Two towers lift the gantry of a small printer, each with a stepper motor standing shaft-up at its foot. The motor turns a lead screw through a flexible coupling. This part fixes the motor to the tower's rear web.

Datum: the shaft's axis at the motor's face, z up, y to the rear.

- Motor: 42.3 mm square, 280 g, pilot 22 mm diameter and 2 mm high, M3 threads 4.5 mm deep on a 31 mm square.
- Web: vertical face at y = 22, M4 threads at x = ±14, z = 16.
- Coupling: 19 mm diameter, from z = 13 upward.
- Tower side wall at 22 mm from the axis, on the right in one tower and on the left in the other.
- Motor torque at stall 0.12 N m. Bearings higher up take the screw's thrust.
- 800 a year; one part should serve both towers.

Only the motor's weight and its torque act here, so a folded angle of 2 mm steel DC01 is enough. The motor's 2.7 N, 20 mm from the upright leg, gives 54 N mm. On the leg's narrowest section, 31 mm wide and 2 mm thick, that is 3 MPa.

The plate lies on the motor's face, and M3 × 6 screws reach 4 mm into its threads. The leg rises 24 mm at the rear, with two 4.5 mm holes at z = 16, clear of the coupling. The bracket is 40 mm wide and symmetrical about the shaft, so it fits either tower.

The pilot's hole is 22.3 mm and the leg's holes leave 0.25 mm round their screws. The fitter can line the motor up with the lead screw before tightening, and the coupling takes what is left. The holes are laser-cut with the outline, except the two rear ones for the motor's screws. Their edges lie only 0.8 mm from the start of the bend, and folding would pull them out of round, so they are drilled after it. The bracket is then zinc plated.

The part in CadQuery (millimetres):

```python
"""Z motor bracket."""

import cadquery as cq

SIDES = (-1, 1)
CLEAR = {2.5: 2.7, 3: 3.4, 4: 4.5}
SHEET = 2
MOTOR_HOLES = 31
MOTOR_PILOT = 22
PILOT_BORE = MOTOR_PILOT + 0.1
WEB_Y = 176
Z_Y = 154
BRACKET_HOLES = 28
BRACKET_UP = 16

web = WEB_Y - Z_Y
top = BRACKET_UP + 8

# Bent sheet
bracket = (
    cq.Workplane("YZ", origin=(-20, 0, 0))
    .polyline([(-22, 0), (web, 0), (web, top), (web - SHEET, top), (web - SHEET, SHEET), (-22, SHEET)])
    .close()
    .extrude(40)
    .edges(cq.selectors.NearestToPointSelector((0, web, 0)))
    .fillet(2 * SHEET)
    .edges(cq.selectors.NearestToPointSelector((0, web - SHEET, SHEET)))
    .fillet(SHEET)
)

# Motor pilot and screws
bracket = (
    bracket.copyWorkplane(cq.Workplane("XY"))
    .circle((PILOT_BORE + 0.2) / 2)
    .cutBlind(SHEET)
    .copyWorkplane(cq.Workplane("XY"))
    .rarray(MOTOR_HOLES, MOTOR_HOLES, 2, 2)
    .circle(CLEAR[3] / 2)
    .cutBlind(SHEET)
)

# Mounting holes in the upright
bracket = (
    bracket.copyWorkplane(cq.Workplane("XZ", origin=(0, web, 0)))
    .pushPoints([(s * BRACKET_HOLES / 2, BRACKET_UP) for s in SIDES])
    .circle(CLEAR[4] / 2)
    .cutBlind(SHEET)
)

result = bracket
```
